We need the plain building block of a lattice that a small robot walks on and extends. Blocks sit on a 101.6 mm grid and must hold to any neighbour on all six sides without tools. From a face's centre, the robot's lock enters to 34.1 mm radius and 12 mm depth, then turns under four bars that form a square on its corner, 32.4 to 35.9 mm out and 3.2 mm thick. It can pull 28 N at the middle of one bar. The robot's live 7.4 V contacts press on the top face 42.2 mm from its centre on both axes and must meet no metal. A block arrives by swinging about a hinge 23.4 mm above its top and 42.6 mm from its axis, with the floor directly underneath. Weight limit 65 g, dry room, 80 a year.

Eighty a year with no mould means printing, so the block is one open PLA frame, printed standing on a face with supports under the top struts and under the four tips at mid-height, which hang out 7 mm. All six faces share the given bars. Gussets 4 mm thick join them at the tips and start 37 mm out, 2.9 mm clear of the lock.

At 28 N a 40 mm strut, fixed at both ends, bends to about 28 MPa at its chamfered section, which PLA carries.

Each face has eight 3.45 mm pockets for glued 3.175 mm cube magnets. Clockwise round each face, seen from outside, every pair shows first a north pole, then a south: so north meets south on any neighbour, at any quarter turn. On top, the tips are sunk 0.15 mm and the pockets with them, so 0.13 mm insulating tape covers the magnets without standing proud.

A sharp lower edge would swing 0.27 mm below the floor. Rounding the cube's edges to R5 leaves 0.04 mm. The 1.2 mm chamfers lead the block past its neighbours.

The part in CadQuery (millimetres):

```python
"""Lattice cell. The origin is the middle of the block, not of a face; the taped top face is at z = +HALF."""

import math
import cadquery as cq

PITCH = 101.6
HALF = PITCH / 2
FACE_EDGE, FACE_WINDOW = HALF, 45.8  # |u| + |v| on a strut's outer and inner edge, the same on all six faces; the robot's lock turns under these struts
FACE, CELL_GUSSET = 3.2, 4  # thicknesses of a strut and of a cell's gusset
CELL_GUSSET_R, CELL_TIP = 37, 14  # a gusset's inner edge; width of its tip
CELL_CHAMFER, CELL_ROUND = 1.2, 5  # lead a cell past its neighbours and over the floor as it swings in
CUBE, CUBE_POCKET, CUBE_R, CUBE_GAP = 3.175, 3.45, 43.5, 7  # 1/8 inch cube magnets
TAPE, TAPE_SEAT = (9, CELL_TIP, 0.13), 0.15  # keeps the robot's live contacts off the magnets of a cell's top face
CORNERS = (0, 90, 180, 270)


def turned(points, angle):
    c, s = math.cos(math.radians(angle)), math.sin(math.radians(angle))
    return [(u * c - v * s, u * s + v * c) for u, v in points]


def all_round(points):
    """The points of one corner, at all four."""
    return [p for angle in CORNERS for p in turned(points, angle)]


def octagon(diagonal, flat):
    """A square on its corner, with the corners cut off."""
    return all_round([(flat, flat - diagonal), (flat, diagonal - flat)])


CUBES = all_round([(CUBE_R, -CUBE_GAP / 2), (CUBE_R, CUBE_GAP / 2)])
SIDES = {name: cq.Location((0, 0, 0), axis, angle) * cq.Location((0, 0, -HALF)) for name, axis, angle in [
    ("bottom", (1, 0, 0), 0), ("left", (0, 1, 0), 90), ("right", (0, 1, 0), -90),
    ("back", (1, 0, 0), 90), ("front", (1, 0, 0), -90), ("top", (1, 0, 0), 180)]}


def cell_face():
    """One face of a cell, mitred at its four tips."""
    neck, flank = FACE_EDGE - CELL_TIP / 2, FACE_WINDOW - CELL_GUSSET_R
    tip = [(neck, CELL_TIP / 2), (HALF + CELL_GUSSET, CELL_TIP / 2)]
    half = [(CELL_GUSSET_R, flank), (FACE_EDGE - flank, flank), *tip]
    window = cq.Workplane("XY").polyline(octagon(FACE_WINDOW, CELL_GUSSET_R)).close().extrude(FACE)
    gussets = cq.Workplane("XY", origin=(0, 0, FACE))
    for angle in CORNERS:
        gussets = gussets.polyline(turned([*[(u, -v) for u, v in half], *reversed(half)], angle)).close()
    side = (
        cq.Workplane("XY")
        .polyline(all_round([*[(u, -v) for u, v in tip], *reversed(tip)]))
        .close()
        .extrude(FACE)
        .faces("<Z")
        .edges()
        .chamfer(CELL_CHAMFER)
        .cut(window)
        .union(gussets.extrude(CELL_GUSSET - FACE))
    )
    for plane in ("XZ", "YZ"):
        side = side.intersect(
            cq.Workplane(plane).polyline([(-HALF, 0), (HALF, 0), (0, HALF)]).close().extrude(PITCH, both=True)
        )
    return side


one = cell_face().val()
room = cq.Workplane("XY").box(PITCH, PITCH, PITCH).edges().fillet(CELL_ROUND)

cell = cq.Workplane("XY")
for side in SIDES.values():
    cell = cell.union(cq.Workplane(obj=one.moved(side)))
cell = cell.intersect(room)

cell = cell.cut(
    cq.Workplane(cq.Plane(SIDES["top"]))
    .polarArray(CELL_GUSSET_R + TAPE[0], 0, 360, 4)
    .rect(2 * TAPE[0], 2 * TAPE[1])
    .extrude(TAPE_SEAT)
)
for name, side in SIDES.items():
    seat = side * cq.Location((0, 0, TAPE_SEAT if name == "top" else 0))
    cell = cell.cut(
        cq.Workplane(cq.Plane(seat)).pushPoints(CUBES).rect(CUBE_POCKET, CUBE_POCKET).extrude(CUBE)
    )

result = cell
```
